We need 20,000 feet a year, one for each tape feeder. The foot goes first into the T slot of the machine's table, leads the feeder's rail in, and keeps the feeder's nose from lifting.

Measure back from the axis of the feeder's 6 mm locating pin, and down from the table's face, which is level with the feeder's sole. The flat sole starts 23 mm back and is 6 mm thick; nothing may come through it. The rail starts 61 mm back. Stay at least 3 mm behind the pin's axis.

The slot takes a neck 6 mm wide and a flange 15 mm wide. Its lips end 9 mm down, and the space below is free. When the feeder is home, the foot's front should wedge lightly under the table's front stop, also about 9 mm down.

A hand leaning on the handle lifts the nose with 100 N × 137/390 = 35 N. The foot is used indoors and handled daily.

A narrow neck, a wide shoe and a sloping toe in one small piece suit investment casting. In 304 it needs no plating. Only the seat is faced, and all holes are made from below.

The neck stays as cast, so I make it 5.7 mm wide, 0.15 mm clear on each side of the slot. The shoe is 15 mm wide. Its toe starts 4 mm behind the pin's axis and rises at about 6.5° to 8.6 mm below the table's face. That is 0.4 mm higher than the stop's underside, which makes it wedge. The slot's lips are at the same level, so a toe 15 mm wide up to its top would foul them by 0.4 mm, and the foot could not slide home. All of the toe that stands higher than 9.5 mm below the table's face is therefore a ridge of the neck's 5.7 mm, which passes between the lips and alone wedges under the stop. The shoulders beside it pass 0.5 mm under the lips, which leaves room for the small radius that the casting has at the ridge's root. The foot's passage through the slot and the ridge's hold under the stop must still be tested.

Two M3 x 20 screws reach 5.8 mm into the sole, with a 3 mm dowel between them. Their 5.5 mm heads do not fit in the neck. The shoe is therefore 4.5 mm thick behind the toe and hides them in counterbores, with 1.4 mm left under each head. The lifting force pulls the front screw with only 35 × 27/19 = 50 N.

The part in build123d (millimetres):

```python
"""Foot. Leads the rail through the table's slot; its toe wedges under the table's front stop.

The solid's origin is on the dowel's axis, level with the table's face and 34 mm behind the locating pin's axis; z points up.
The x values below are measured from 3.5 mm ahead of the pin's axis.
"""

import math
from build123d import *

STOCK = 0.6
CLEAR = {1.6: 1.7, 2: 2.2, 2.5: 2.7, 3: 3.4}  # ISO 273 clearance holes


def polar(centre, radius, angle, aside=0):
    """The place at a radius and angle from a centre, and `aside` to the left of that ray."""
    c, s = math.cos(math.radians(angle)), math.sin(math.radians(angle))
    return (centre[0] + radius * c - aside * s, centre[1] + radius * s + aside * c)


RAIL_NECK = 6
RAIL_W = 15
DOWEL_SLIP = 3.02
FOOT_X, FOOT_H, FOOT_FLANGE, FOOT_NECK = (25, 49.5), 17.3, 4.5, RAIL_NECK - 0.3  # the cast neck passes any slot that fits the rail
FOOT_SHOULDER = -9.5  # the wide shoe stays below this, under the slot's lips
FOOT_SHOE = [(7.5, -10.3, 1), (7.5, -FOOT_H, 3), (FOOT_X[1], -FOOT_H, 0.8), (FOOT_X[1], FOOT_FLANGE - FOOT_H), (24, FOOT_FLANGE - FOOT_H, 1.5),
             (23.5, FOOT_SHOULDER), (14.5, FOOT_SHOULDER)]
FOOT_STEM = [(14, -14), (FOOT_X[1], -14), (FOOT_X[1], STOCK), (FOOT_X[0], STOCK), (FOOT_X[0], -7.5, 2), (22.8, -8.6), (14, -9.6)]  # with the toe's ridge
FOOT_SCREWS_X, FOOT_DOWEL_X, FOOT_SCREW_SEAT, FOOT_COUNTERBORE = (30.5, 44.5), 37.5, -14.2, 6
ROOT_R = 0.5


def outline(corners):
    """A face in XY, facing +Z, through corners (x, y) or (x, y, radius)."""
    points = [Vector(c[0], c[1]) for c in corners]
    turns = []
    for k, (p, corner) in enumerate(zip(points, corners)):
        a, b = (points[k - 1] - p).normalized(), (points[(k + 1) % len(points)] - p).normalized()
        if len(corner) == 2:
            turns.append([p])
            continue
        half = math.acos(a.dot(b)) / 2
        run = corner[2] / math.tan(half)
        turns.append([p + a * run, p + (a + b).normalized() * corner[2] * (1 / math.sin(half) - 1), p + b * run])
    return joined(turns)


def joined(turns):
    """A face in XY, facing +Z, from single points and three-point arcs with straight lines between them."""
    edges = []
    for turn, following in zip(turns, turns[1:] + turns[:1]):
        if len(turn) == 3:
            edges.append(Edge.make_three_point_arc(*turn))
        if Vector(turn[-1]) != Vector(following[0]):
            edges.append(Edge.make_line(turn[-1], following[0]))
    face = Face(Wire(edges))
    return face if face.normal_at().Z > 0 else joined([turn[::-1] for turn in turns[::-1]])


def about(origin, corners):
    """Side-view places, measured from a piece's own origin."""
    return [(c[0] - origin[0], c[1] - origin[1], *c[2:]) for c in corners]


def facing(y, way=1, place=(0, 0), angle=0):
    """The plane at y whose normal is +y or -y, with its x axis at an angle in the side view."""
    c, s = polar((0, 0), 1, angle)
    return Plane((place[0], y, place[1]), x_dir=(c, 0, s), z_dir=(0, way, 0))


def profile(corners, y):
    """A side-view outline at y, facing +y."""
    return facing(y) * outline([(c[0], -c[1], *c[2:]) for c in corners])


def rounds(places, d, z):
    """Circles at plan places at height z, facing up."""
    return [Pos(*p, z) * Face(Wire.make_circle(d / 2)) for p in places]


def foot_casting():
    with BuildPart() as casting:
        for corners, width in ((FOOT_SHOE, RAIL_W), (FOOT_STEM, FOOT_NECK)):
            extrude(profile(about((FOOT_DOWEL_X, 0), corners), -width / 2), width)
        # the neck's roots; the ridge runs out to nothing on the shoulders, so its own root is drawn sharp
        roots = casting.edges(Select.NEW).filter_by(Plane.XZ).filter_by(Axis.Z, reverse=True)
        fillet([edge for edge in roots if edge.center().Z < FOOT_SHOULDER - ROOT_R], ROOT_R)
    return casting.part


screws = [(x - FOOT_DOWEL_X, 0) for x in FOOT_SCREWS_X]
with BuildPart() as foot:
    add(foot_casting())
    split(bisect_by=Plane.XY, keep=Keep.BOTTOM)
    extrude(rounds(screws, CLEAR[3], 0) + rounds([(0, 0)], DOWEL_SLIP, 0), -FOOT_H, mode=Mode.SUBTRACT)
    extrude(rounds(screws, FOOT_COUNTERBORE, FOOT_SCREW_SEAT), -FOOT_H, mode=Mode.SUBTRACT)

result = foot.part
```
